One pin carries the lid of a benchtop centrifuge and drives the damper that slows it. Positions are along the pin from the hinge's middle.

- Lid arms: from 27 to 35 mm on both sides, with 6 mm holes. The pin must turn with the lid.
- Fixed lugs: from 19.5 to 26.5 mm on both sides, with 6 mm holes in which the pin turns through 80°.
- Damper: from -5 to 5 mm, with a D-shaped bore 5.96 mm across, its flat 2.42 mm from the axis. It resists with 0.15 N m.
- Housing: 6.6 mm holes in its side walls, whose outer faces lie at ±43 mm. The pin must not stand out.
- The pin is slid in last, from one side, through arms, lugs and damper.
- Lid springs load it with about 50 N at each arm.
- Spills and 70% ethanol can reach it.
- Quantity: 20,000 a year.

Because the pin goes in last and from one side, only its trailing end may be tight. There a knurl 6.06 mm across grips the first arm's 6 mm hole, so the pin turns with the lid. The knurl stops just over 1 mm short of the arm's inner face, so it cannot bind in the lug beside it. The rest is 5.9 mm across and slides and turns freely in the 6 mm holes.

A flat 2.4 mm from the axis drives the damper. It runs from 1 mm before the damper to the leading end, as this whole length must pass through the D-shaped bore.

Strength does not decide the diameter: 50 N x 8 mm from arm to lug bends it with under 30 MPa. The length of 85 mm leaves both ends 0.5 mm inside the housing's faces.

304 stainless stands the spills. The pin is cut and pointed on a header, the knurl is rolled, and only the flat is milled.

The model, in CadQuery:

```python
"""Hinge pin."""

import cadquery as cq

PIN_D = 6
PIN_SHANK, PIN_KNURL, PIN_FLAT = PIN_D - 0.1, PIN_D + 0.06, 2.4  # the pin turns with the lid, and its flat drives the damper
DAMPER_W = 10
BULGE_W = 86
ARM_Y = 31
ARM_W = 8
PIN_L = BULGE_W - 1
FLAT_START = (PIN_L - DAMPER_W) / 2 - 1


def turned(points):
    """A half section of (radius, z) points, revolved about z."""
    return cq.Workplane("XZ").polyline(points).close().revolve(360, (0, 0), (0, 1))


def pin_outline():
    """Radius and z from the knurled end, which grips in the lid's arm."""
    knurl, shank, step = PIN_KNURL / 2, PIN_SHANK / 2, PIN_L / 2 - ARM_Y + ARM_W / 2 - 1
    return [(0, 0), (knurl - 0.4, 0), (knurl, 0.4), (knurl, step - 0.3), (shank, step), (shank, PIN_L - 1), (shank - 0.5, PIN_L), (0, PIN_L)]


# The knurl is drawn plain
pin = turned(pin_outline()).cut(
    cq.Workplane("XY")
    .box(PIN_D, PIN_D, PIN_L, centered=(False, True, False))
    .translate((-PIN_FLAT - PIN_D, 0, FLAT_START))
)

result = pin
```
